- Turns a piston's 4.77 mm axial travel into 4 mm of radial travel at three gripper jaws, both ways.
- Datum: axis and underside of the head, jaws open; z up. From there it moves down.
- Jaws at 90, 210 and 330°: each has a T-slot sloping 40° from the axis. The slot's floor meets z 0 at r 17.2. Slot 7.5 wide, lips 2.66 from the floor and 2.3 thick, opening between the lips 4.2.
- Bush for a 10 mm rod from z −5.1 to −13.1, with an O-ring at −14.9.
- Piston: seats on the rod's end at z −19.75, held by a central M4 screw and clocked by a 1 mm pin at r 3.5, 90°.
- A cover lies at z 7.5.
- Up to 871 N from the piston, at worst all on one jaw. Greased. 1,500 a year.

With one jaw taking everything, the slope pushes back sideways with about 850 N. That force line crosses the axis 8.7 mm below the head, so the rod's 9.4 mm relief groove bends at 850 × 8.7 / 81 = 91 MPa. One solid piece carries this without a joint.

It is 16MnCr5: rod turned, arms milled, slopes cut on an angle plate, then case-hardened, with rod and slopes ground.

Each arm is 7.2 mm wide with a hook 2.6 mm thick on a 3.6 mm neck, leaving 0.06 mm play on the slopes that bear. The pushing face is about 5.7 mm long, which gives 29 MPa in the one-jaw case.

Root fillets of 6.5 mm bring the head out to 5.2 mm between the arms, just beyond the rod. The rod's end tapers at 15° to pass the O-ring safely.

CAD program (build123d, mm):

```python
"""Wedge hook."""

from math import cos, hypot, radians, sin, tan
from build123d import *

JAW_ANGLES = (90, 210, 330)
EDGE = 0.2                        # broken edges
TAP_DRILL = {2: 1.6, 2.5: 2.05, 3: 2.5, 4: 3.3, 5: 4.2}
BORE_DEPTH = 13.8
SEAL_LEAD_ANGLE = 15
WEDGE_Z, WEDGE_H, WEDGE_D = 20.5, 7, 30
WEDGE_ANGLE, PUSH_R = 40, 17.2    # from the axis; the pushing slopes meet z = 0 at PUSH_R
ARM_W, NECK_W, ARM_FILLET = 7.2, 3.6, 6.5
HOOK_T, LIP_T = 2.6, 2.3          # square to the slope
HOOK_PLAY = 0.06
HOOK_GAP = 0.3
HOOK_LEAD = 0.5                   # chamfer at the hooks' feet
ROD_D, ROD_PLAY, ROD_LEAD = 10, 0.03, 1.2
RELIEF_W, RELIEF_DEPTH = 1.1, 0.3
ROD_M, ROD_THREAD, ROD_DEPTH = 4, 10, 11.2
PIN_D = 1
PIN_L = 4
PIN_R = 3.5
PIN_PROUD = 1.5
PIN_ANGLE = 90
PISTON_H = 5.05
SEAT_Z = -8
PISTON_Z = BORE_DEPTH - PISTON_H
ROD_L = WEDGE_Z - PISTON_Z - SEAT_Z
HOOK_FOOT_R = PUSH_R - HOOK_T / cos(radians(WEDGE_ANGLE))
UP = (Align.CENTER, Align.CENTER, Align.MIN)
DOWN = (Align.CENTER, Align.CENTER, Align.MAX)


def polar(r, angle, offset=0):
    """The point r out along angle, and offset to the left of that line."""
    a = radians(angle)
    return r * cos(a) - offset * sin(a), r * sin(a) + offset * cos(a)


def facing(angle, r, z, offset=0):
    """An upright plane that looks outward along angle."""
    return Plane((*polar(r, angle, offset), z), x_dir=(*polar(0, angle, 1), 0), z_dir=(*polar(1, angle), 0))


def from_below(points, z=0):
    """Planes that look down, for holes that enter from underneath."""
    return [Plane((x, y, z), x_dir=(1, 0, 0), z_dir=(0, 0, -1)) for x, y in points]


def slope(x, angle=0):
    """The wedge's pushing plane, which meets z = 0 at x; its own x runs down and outward."""
    a = radians(WEDGE_ANGLE)
    return Plane((*polar(x, angle), 0), x_dir=(*polar(sin(a), angle), -cos(a)), z_dir=(*polar(cos(a), angle), sin(a)))


def bore(d, depth):
    Cylinder(d / 2, depth, align=DOWN, mode=Mode.SUBTRACT)


def countersink(d, to_d, angle=90):
    Cone(to_d / 2, d / 2, (d - to_d) / 2 / tan(radians(angle / 2)), align=DOWN, mode=Mode.SUBTRACT)


def tapped(m, thread, depth, mouth=0):
    bore(TAP_DRILL[m], depth)
    bore(m, thread)
    if mouth:
        countersink(mouth, m)


PIN_POINT = polar(PIN_R, PIN_ANGLE)


def wedge_plan():
    """Three arms with round roots."""
    with BuildSketch() as plan:
        with PolarLocations(0, 3, JAW_ANGLES[0]):
            Rectangle(WEDGE_D, ARM_W, align=(Align.MIN, Align.CENTER))
        fillet([v for v in plan.vertices() if hypot(v.X, v.Y) < ARM_W], ARM_FILLET)
        Circle(WEDGE_D / 2, mode=Mode.INTERSECT)
    return plan.sketch


rod_r, plan = (ROD_D - ROD_PLAY) / 2, wedge_plan()
with BuildPart() as wedge:
    extrude(plan, amount=WEDGE_H)
    slopes = [slope(PUSH_R, a) for a in JAW_ANGLES]
    with Locations(*slopes):
        Box(WEDGE_D, 2 * ARM_W, WEDGE_H, align=UP, mode=Mode.SUBTRACT)
    with Locations(*[s.offset(-HOOK_T) for s in slopes]):
        with Locations(*[(0, side * (NECK_W + ARM_W) / 2) for side in (-1, 1)]):
            Box(2 * WEDGE_D, ARM_W, HOOK_PLAY + LIP_T + HOOK_GAP, align=DOWN, mode=Mode.SUBTRACT)
    with BuildSketch(*[facing(a, HOOK_FOOT_R - 2 * HOOK_LEAD, 0) for a in JAW_ANGLES]):
        with Locations(*[(side * ARM_W / 2, 0) for side in (-1, 1)]):
            RegularPolygon(HOOK_LEAD, 4)
    extrude(amount=ARM_W, mode=Mode.SUBTRACT)
    with BuildSketch(Plane.XZ):
        Polygon((0, 0), (0, -ROD_L), (rod_r - ROD_LEAD * tan(radians(SEAL_LEAD_ANGLE)), -ROD_L), (rod_r, ROD_LEAD - ROD_L),
                (rod_r, -RELIEF_W), (rod_r - RELIEF_DEPTH, -RELIEF_W), (rod_r - RELIEF_DEPTH, 0), align=None)
    revolve(axis=Axis.Z)
    with Locations(*from_below([(0, 0)], -ROD_L)):
        tapped(ROD_M, ROD_THREAD, ROD_DEPTH, ROD_M + EDGE)
    with Locations(*from_below([PIN_POINT], -ROD_L)):
        bore(PIN_D, PIN_L - PIN_PROUD)

result = wedge.part
```
